A 1.5 kg density probe has to float up and down behind a scraper blade. Your part joins it to its guides; one a year. Datum: the middle of the probe's mounting face; forward is positive.

The face has two M5 threads, 10 mm deep, at ±52 mm. Two guide pins hang 11.1 mm forward, at ±36 mm, with M6 threads 11 mm long at their lower ends. They slide in fixed bushes, 12 mm outside, which reach down to your part's top, 6.3 mm above the M5 screws. Between the pins hangs a 6 mm lifting rod with a 12 mm washer on its end. It lifts your part from below, with 50 N, and must be free to go on down once the probe lies on the soil.

Ribs stand at ±81 mm, and the blade's back is 21 mm forward of the pins. Dusty.

The probe sinks by its own weight, so the pins must not bind. Their two M6 holes are held to a position of 0.05 mm; the other holes can be ordinary.

A plain bar does the rest. I saw 22.2 × 12.7 mm flat bar in 6061 to 124 mm, which leaves 10 mm beyond the outer screws and fits between the ribs. With the pins on its centre line, the 22.2 mm depth sets them 11.1 mm from the probe, so the bushes pass its face with 5 mm to spare. The 12.7 mm height gives the M6 threads their full 11 mm.

Two 5.5 mm holes run through the depth for M5 × 30 screws into the probe. The 7 mm hole in the middle clears the rod but not its washer: the washer lifts the bar and can also leave it behind.

CAD program (CadQuery, mm):

```python
"""Gauge carrier.

The origin is the middle of the bar's underside, 11.1 mm forward of the probe's face; x points back toward the probe, z up."""

import cadquery as cq

CLEAR = {3: 3.4, 4: 4.5, 5: 5.5, 6: 6.6, 8: 9}
GAUGE_CARRIER = (22.225, 124, 12.7)
GAUGE_SCREW_Y = 52
GAUGE_PIN_Y = 36
GAUGE_PIN_THREAD = (6, 11)
MICRO_ROD_D = 6

GAUGE_PINS = [(0, -GAUGE_PIN_Y), (0, GAUGE_PIN_Y)]

result = (
    cq.Workplane("XY")
    .box(*GAUGE_CARRIER, centered=(True, True, False))
    .faces(">Z")
    .workplane(centerOption="CenterOfBoundBox")
    .pushPoints(GAUGE_PINS)
    .hole(GAUGE_PIN_THREAD[0])
    .faces(">Z")
    .workplane(centerOption="CenterOfBoundBox")
    .hole(MICRO_ROD_D + 1)
    .faces("<X")
    .workplane(centerOption="CenterOfBoundBox")
    .pushPoints([(-GAUGE_SCREW_Y, 0), (GAUGE_SCREW_Y, 0)])
    .hole(CLEAR[5])
)
```
